On our catamaran a platform of 4 mm sheet rests on two upper feet on each hull. Without support lower down as well, the hull could roll about them. Design the support for the port hull's fore end.

Datum: where the top of the lower foot meets the hull's wall, at mid-length. The foot's top is 104 mm long and falls 3 degrees going inboard. Two M6 hand knobs, 32 mm across, screw into it 23 mm from the wall and 84 mm apart.

The platform's underside rises inboard at 40 degrees and is 114.7 mm above the datum at 90 mm inboard. It has two M4 screws: one 105 mm inboard and 65 aft, the other 116 inboard and 95 aft.

Loads at the foot: 54 N fore and aft; 210 N down and 140 N outboard when the boat is lifted. Salt spray; taken apart by hand for transport. 20 a year.

Two faces at different angles have to be joined, which one folded strip does. It is 4 mm 5052-H32, laser cut, bent twice and powder coated against salt.

The tab covers the foot's full 104 mm and follows its 3 degree fall. It ends 4 mm short of the hull's wall. A bend of about 70 degrees turns it up 44 mm from the wall, just clear of the knobs. The leg narrows to 74 mm and leans aft toward the screws; a second bend of about 27 degrees lays the top flange against the platform. Both bends have a 5 mm inside radius.

At the lower bend, 210 N at 21 mm gives 4,400 / (104 x 4² / 6) = 16 MPa, a small part of the yield.

The knob holes are 7.5 mm, so coated parts still line up by hand. The upper holes are 4.8 mm for M4. The leg also has two 8 mm holes.

The model, in FreeCAD:

```python
"""Port fore strut.

The origin is on the tab's underside at mid-length, at its end by the hull: 4 mm inboard of the brief's datum along the foot's top.
x runs inboard along the tab, y forward and z up, square to the tab.
FEET and STRUTS are in the boat's frame: x to port from the middle, y aft from the bow, z up from the keel.
"""

import math
import FreeCAD as App
import Part
from FreeCAD import Vector

HULL_X = 375
SHEER_Z, HALF_BEAM, SIDE_DRAFT = 209, 94, 3
FEET = [(342, 176), (915, 176), (359, 94), (926, 94)]  # y, z of the top: upper fore, upper aft, lower fore, lower aft
FOOT_L = 104
FOOT_BOLT_X, FOOT_BOLT_PITCH = 23, 84
TAB_HOLE = 7.5
PLATE_T, PLATFORM_Z, SLOPE, TAB_L, TAB_GAP, KNEE_X, STRUT_END_X = 4, 292, 40, 44, 4, 197, 162
BEND_RATIO, BEND_K = 1.25, 0.43  # inside radius over thickness
STRUTS = {"fore": dict(foot=2, knee=(360, 434), end=(424, 492), screws=[(182, 424), (171, 454)], holes=(351, 400)),
          "aft": dict(foot=3, knee=(855, 928), end=(832, 898), screws=[(182, 888), (171, 858)], holes=(885, 934))}


def tan(degrees):
    return math.tan(math.radians(degrees))


def sin(degrees):
    return math.sin(math.radians(degrees))


def cos(degrees):
    return math.cos(math.radians(degrees))


def side_x(z):
    """Half width of the parallel body at height z."""
    return HALF_BEAM - (SHEER_Z - z) * tan(SIDE_DRAFT)


def allowance(angle, t):
    return math.radians(abs(angle)) * (BEND_RATIO + BEND_K) * t


def setback(angle, t):
    """From a corner of a sheet's underside to the start of its bend."""
    return (BEND_RATIO + (angle > 0)) * t * tan(abs(angle) / 2)


def unroll(corners, t):
    """The bends (flat x, angle) and the flat length of a sheet whose underside runs through corners (x, z)."""
    legs = [Vector(*b, 0) - Vector(*a, 0) for a, b in zip(corners, corners[1:])]
    bends, x = [], legs[0].Length
    for leg, after in zip(legs, legs[1:]):
        angle = math.degrees(math.atan2(leg.cross(after).z, leg.dot(after)))
        bends.append((x - setback(angle, t) + allowance(angle, t) / 2, angle))
        x += allowance(angle, t) - 2 * setback(angle, t) + after.Length
    return bends, x


def bend_zone(bend, t):
    return bend[0] - allowance(bend[1], t) / 2, bend[0] + allowance(bend[1], t) / 2


def panel(start, stop, holes, t):
    """A flat panel between two rows (x, (low y, high y), corner radius), with its share of the round holes (x, y, d)."""
    (x0, (low0, high0), _), (x1, (low1, high1), _) = start, stop
    points = [Vector(x0, low0, 0), Vector(x1, low1, 0), Vector(x1, high1, 0), Vector(x0, high0, 0)]
    solid = Part.Face(Part.makePolygon(points + points[:1])).extrude(Vector(0, 0, t))
    for x, _, radius in (start, stop):
        if radius:
            corners = [e for e in solid.Edges
                       if abs(e.CenterOfMass.x - x) < 1e-4 and abs(e.CenterOfMass.z - t / 2) < 1e-4]
            solid = solid.makeFillet(radius, corners)
    for x, y, d in holes:
        if x0 < x < x1:
            solid = solid.cut(Part.makeCylinder(d / 2, 3 * t, Vector(x, y, -t)))
    return solid


def folded(rows, holes, bends, t):
    """A flat blank from x = 0, folded along lines parallel to y."""
    place = App.Placement()
    solids = [panel(rows[0], rows[1], holes, t)]
    for i, bend in enumerate(bends):
        (x0, x1), angle = bend_zone(bend, t), bend[1]
        centre = Vector(x0, 0, (BEND_RATIO + 1) * t if angle > 0 else -BEND_RATIO * t)
        low, high = rows[2 * i + 1][1]
        points = [Vector(x0, low, 0), Vector(x0, high, 0), Vector(x0, high, t), Vector(x0, low, t)]
        edge = Part.Face(Part.makePolygon(points + points[:1]))
        solids.append(edge.revolve(centre, Vector(0, -1 if angle > 0 else 1, 0), abs(angle)).transformed(place.toMatrix()))
        turn = App.Placement(centre, App.Rotation(Vector(0, 1, 0), -angle))
        place = place * turn * App.Placement(Vector(-x1, 0, -centre.z), App.Rotation())
        solids.append(panel(rows[2 * i + 2], rows[2 * i + 3], holes, t).transformed(place.toMatrix()))
    return solids[0].fuse(solids[1:]).removeSplitter()


def tab_corner(foot, reach):
    """x and z of the point on a port foot's top that lies reach from the hull."""
    z = FEET[foot][1]
    return HULL_X - side_x(z) - reach * cos(SIDE_DRAFT), z - reach * sin(SIDE_DRAFT)


UNDER_Z = PLATFORM_Z - PLATE_T
SHOULDER_X = tab_corner(0, TAB_L)[0] - (UNDER_Z - tab_corner(0, TAB_L)[1]) / tan(SLOPE)


def on_slope(x, depth):
    """x and z of the point at depth square below the underside of the platform's sloping side."""
    return x - depth * sin(SLOPE), UNDER_Z - (x - SHOULDER_X) * tan(SLOPE) - depth * cos(SLOPE)


def strut_flat(side, end):
    """Flat and bends of a strut: its tab on the lower foot, its leg, and its flange under the platform."""
    strut = STRUTS[end]
    knee, tip = (on_slope(x, PLATE_T) for x in (KNEE_X, STRUT_END_X))
    corners = [tab_corner(strut["foot"], TAB_GAP), tab_corner(strut["foot"], TAB_L), knee, tip]
    bends, length = unroll([(-x, z) for x, z in corners], PLATE_T)
    (toe, heel), (shin, thigh) = (bend_zone(bend, PLATE_T) for bend in bends)
    middle = FEET[strut["foot"]][0]
    tab = (middle - FOOT_L / 2, middle + FOOT_L / 2)
    rows = [(0, tab, 6), (toe, tab, 0), (heel, tab, 0),
            (shin, strut["knee"], 0), (thigh, strut["knee"], 0), (length, strut["end"], 4)]
    holes = [(FOOT_BOLT_X - TAB_GAP, middle + way * FOOT_BOLT_PITCH / 2, TAB_HOLE) for way in (-1, 1)] + [(heel + 62, y, 8) for y in strut["holes"]]
    holes += [(length - (x - STRUT_END_X) / cos(SLOPE), y, 4.8) for x, y in strut["screws"]]
    rows = [(x, sorted(side * (middle - y) for y in ys), radius) for x, ys, radius in rows]
    holes = [(x, side * (middle - y), d) for x, y, d in holes]
    return rows, holes, bends


side = 1
end = "fore"

result = folded(*strut_flat(side, end), PLATE_T)
Part.show(result)
```
